This deck is a robot's backbone. Datum: deck centre, x rearwards, y right, mm.

Below, held by flush M3 screws from above: motor brackets (±70, ±51), (±70, ±65.5), (±103, ±51), (±103, ±65.5); front wall (−121, ±55), (−110, ±20); rear panel (121, ±41), (121, ±55); tub (0, ±70), (99, ±40); battery board (−69, ±28), (70, ±28). Grommets for 20 mm holes: (0, ±47.5), (107, −4).

Above: magnetic posts, anywhere; 15 mm square posts on (±117.5, ±67.5); 30 x 15 posts on (0, ±102.5), with 7 mm pegs at (10, ±100). At (0, ±110) latch hooks pull up with 59 N; their teeth, 10 wide, stand 2.6 to 4.8 inside the edge.

Wheels, 97 across and 45 wide, centred on (±94, ±113.5), each bring 34 N upwards and 12 N sideways at the floor, 73 below. Indoors; 150 a year.

Magnets must hold anywhere, so the deck is plain steel sheet, DC01, laser-cut, countersunk and powder coated.

It is 2 mm thick. A flush M3 head needs a countersink from 6.3 to 3.4 mm, 1.45 mm deep, which leaves 0.55 mm below it. At the inner bracket screws a wheel brings 34 × 62.5 + 12 × 73 = 3,000 N mm. In a strip 50 mm wide, less two countersinks, that is about 120 MPa, under the 140 MPa that I allow for DC01.

The body is 250 x 150 mm. Wings 80 mm wide reach out to 220 mm for the side posts and clear the tyres by 10 mm.

Each latch tooth gets a 12 x 3.5 mm slot with 2.5 mm of steel outside it. As a bar held at both ends this sees 59 × 12 / 8 / 1.67 = 53 MPa. The peg holes are 7.7 mm, for easy seating.

The part in CadQuery (millimetres):

```python
"""Main deck. z = 0 is its underside, 1 mm below the deck's centre, and z points up."""

import cadquery as cq

SIDES = (-1, 1)
m3_clear = 3.4
m3_sink = 6.3
sheet_t = 2
deck_l, deck_w, deck_r = 250, 150, 5
wing_l, wing_w = 80, 220
wing_root_r = 3
grommet_hole = 20
motor_grommet_y, power_grommet = 47.5, (107, -4)
keeper_l, keeper_w, keeper_web = 12, 3.5, 2.5  # the slot that a latch hooks into, and the steel outside it
grommets = [(0, -motor_grommet_y), (0, motor_grommet_y), power_grommet]
peg_hole = 7.7
peg_x, peg_inset = 10, 10  # both pegs stand behind the middle, so the upper deck goes on one way only
axle_x = 94
motor_pitch_x = 33
motor_first_hole = 9
bracket_face_y = 77.5
bracket_rows = (12, 26.5)  # clinch nuts, in from the outer face
bracket_x = axle_x + motor_first_hole - motor_pitch_x / 2
bracket_top_holes = [(sx * motor_pitch_x / 2, -row) for sx in SIDES for row in bracket_rows]
bracket_screws = [(sx * bracket_x + x, sy * (bracket_face_y + y)) for sx in SIDES for sy in SIDES for x, y in bracket_top_holes]
wall_screw_x = 121
wall_screw_y = 55
nose_screw_x = 110
nose_screw_y = 20
panel_screw_y = 41
nose_screws = [(-x, s * y) for x, y in ((wall_screw_x, wall_screw_y), (nose_screw_x, nose_screw_y)) for s in SIDES]
panel_screws = [(wall_screw_x, s * y) for y in (wall_screw_y, panel_screw_y) for s in SIDES]
tub_lug_y = 70
tub_rear_screw = (99, 40)
tub_screws = [(0, s * tub_lug_y) for s in SIDES] + [(tub_rear_screw[0], s * tub_rear_screw[1]) for s in SIDES]
power_front = -73
power_holes = [(x, s * 28) for x in (power_front + 4, 70) for s in SIDES]
deck_screws = bracket_screws + nose_screws + panel_screws + tub_screws


def rounded_plate(length, width, radius, centres=((0, 0),)):
    return (
        cq.Workplane("XY")
        .pushPoints(centres)
        .box(length, width, sheet_t, centered=(True, True, False))
        .edges("|Z")
        .fillet(radius)
    )


keeper_y = (wing_w - 2 * keeper_web - keeper_w) / 2
keepers = rounded_plate(keeper_l, keeper_w, 0.8, [(0, s * keeper_y) for s in SIDES])

deck = (
    rounded_plate(deck_l, deck_w, deck_r)
    .union(rounded_plate(wing_l, wing_w, deck_r))
    # the four inner corners where the wings meet the deck
    .edges("|Z")
    .edges(cq.selectors.BoxSelector((-wing_l / 2 - 1, -deck_w / 2 - 1, -1), (wing_l / 2 + 1, deck_w / 2 + 1, sheet_t + 1)))
    .fillet(wing_root_r)
    .cut(keepers)
)

deck = (
    deck.faces(">Z")
    .workplane(origin=(0, 0, sheet_t))
    .pushPoints(grommets)
    .hole(grommet_hole)
    .faces(">Z")
    .workplane(origin=(0, 0, sheet_t))
    .pushPoints([(peg_x, s * (wing_w / 2 - peg_inset)) for s in SIDES])
    .hole(peg_hole)
    .faces(">Z")
    .workplane(origin=(0, 0, sheet_t))
    .pushPoints(deck_screws + power_holes)
    .cskHole(m3_clear, m3_sink, 90)
)

result = deck
```
